A robot's motor drivers and control board need a shelf above its rear running gear. Datum: base plate top, under the shelf's middle; x across, y rearward.

- Base threads: M6 at (±293, ±45).
- Keep free for moving parts and cables: 520 mm wide, 140 high; ahead of the middle, 158 high.
- Fixed under the shelf: a lift motor at x = ±30, back to y = 32 and up to z = 166; a brake resistor on the base plate, 24 high, out to x = -269.
- On top, at z = 175: two drivers at x = ±180, M4 at ±79 and ±40 from their middles; a board with M3 at (±75, ±20) and (0, ±20), 5 mm above. Most of its leads leave forward and need tying.
- Outside, facing -x: converter at z = 117, M4 at y ±58, z ±26 from its middle. Facing +x: controller at y = -5, z = 85, M4 at ±44, ±68.
- Units weigh about 2.4 kg. A step on the cover adds 800 N through feet at x = ±101, mostly toward the rear.
- Units are changed from outside. Indoors; 300 a year.

The free passage makes this a bridge: a top at 175 mm, two legs 550 mm apart outside, and a foot 30 mm wide on each. One sheet of 3 mm S235, laser cut and bent, gives all of it. The inside is 544 mm wide, 147 high under the rear edge and 172 ahead of it. That leaves 6 mm above the lift motor and 3 mm beside the brake resistor.

The step is what loads it. Along the rear edge, where most of the force arrives, a lip 28 mm deep is bent down. It is 430 mm long and ends 60 mm from each leg. There the top is plain sheet, 140 mm wide, and 400 N x 60 mm over 210 mm³ gives about 115 MPa if the legs take no moment. The force arrives up to 80 mm behind the middle, so it also twists the sheet: 400 N x 80 mm over 420 mm³ adds 76 MPa of shear, and the two together come to about 175 MPa. S235 bears that.

A mechanic can't reach nuts under the top. The driver holes are therefore 5.4 mm for pressed-in nuts, the board's are 4.2 mm for standoffs, and the legs have 4 mm holes for studs. These are pressed in after zinc plating.

Seven slots, 4 x 8 mm, lie ahead of the board for the ties of the leads that leave there.

CAD program (CadQuery, mm):

```python
"""Electronics deck."""

import cadquery as cq


def grid(x, y, at=(0, 0)):
    """Four points, x and y to each side of a centre."""
    return [(at[0] + i * x, at[1] + j * y) for i in (-1, 1) for j in (-1, 1)]


SIDES = (-1, 1)
CLEAR = {3: 3.4, 4: 4.5, 5: 5.5, 6: 6.6, 8: 9, 10: 11}
FLOOR_GAP = 25
BASE_T = 8
BASE_Z = FLOOR_GAP + BASE_T
SPACER_D = 4.2
DECK_T, DECK_X, DECK_Y, DECK_W, DECK_TOP, DECK_FOOT = 3, 275, 285, 140, 208, 30
DECK_SCREWS = grid(293, 45)
DRIVER_X = 180
DRIVER_HOLES = grid(79, 40)
CLINCH_HOLE = 5.4
BOARD_HOLES = grid(75, 20) + [(0, -20), (0, 20)]
TIE_X, TIE_Y = (-58, -43, -28, -8, 16, 37, 55), -57
CONVERTER, SAFETY = (-1, DECK_Y, 150, grid(58, 26)), (1, DECK_Y - 5, 118, grid(44, 68))
DECK_UNITS = (CONVERTER, SAFETY)

height = DECK_TOP - BASE_Z
r_in, r_out = DECK_T, 2 * DECK_T  # bend radii

# a bridge with two feet
bridge = (
    cq.Workplane("XZ")
    .moveTo(0, height)
    .lineTo(DECK_X - r_out, height)
    .tangentArcPoint((r_out, -r_out))
    .lineTo(DECK_X, DECK_T + r_in)
    .tangentArcPoint((r_in, -r_in))
    .lineTo(DECK_X + DECK_FOOT, DECK_T)
    .lineTo(DECK_X + DECK_FOOT, 0)
    .lineTo(DECK_X - DECK_T + r_out, 0)
    .tangentArcPoint((-r_out, r_out))
    .lineTo(DECK_X - DECK_T, height - DECK_T - r_in)
    .tangentArcPoint((-r_in, r_in))
    .lineTo(0, height - DECK_T)
    .mirrorY()
    .extrude(DECK_W / 2, both=True)
)

# the lip along one edge
lip_y = DECK_W / 2 + 10
lip = (
    cq.Workplane("YZ")
    .moveTo(DECK_W / 2, height)
    .lineTo(lip_y - r_out, height)
    .tangentArcPoint((r_out, -r_out))
    .lineTo(lip_y, height - 28)
    .lineTo(lip_y - DECK_T, height - 28)
    .lineTo(lip_y - DECK_T, height - r_out)
    .tangentArcPoint((-r_in, r_in))
    .lineTo(DECK_W / 2, height - DECK_T)
    .close()
    .extrude(215, both=True)
)

part = (
    bridge.union(lip)
    .copyWorkplane(cq.Workplane("XY", origin=(0, 0, height)))
    .pushPoints(DECK_SCREWS)
    .hole(CLEAR[6])
    .pushPoints([(s * DRIVER_X + x, y) for s in SIDES for x, y in DRIVER_HOLES])
    .hole(CLINCH_HOLE)
    .pushPoints(BOARD_HOLES)
    .hole(SPACER_D)
)

for side, y, z, points in DECK_UNITS:
    wall = cq.Plane((side * DECK_X, y - DECK_Y, z - BASE_Z), (0, side, 0), (side, 0, 0))
    part = part.copyWorkplane(cq.Workplane(wall)).pushPoints(points).hole(4, DECK_T)

# the board's leads are tied down here
ties = (
    cq.Workplane("XY", origin=(0, 0, height - DECK_T / 2))
    .pushPoints([(x, TIE_Y) for x in TIE_X])
    .box(4, 8, DECK_T)
    .edges("|Z")
    .fillet(1)
)

result = part.cut(ties)
```
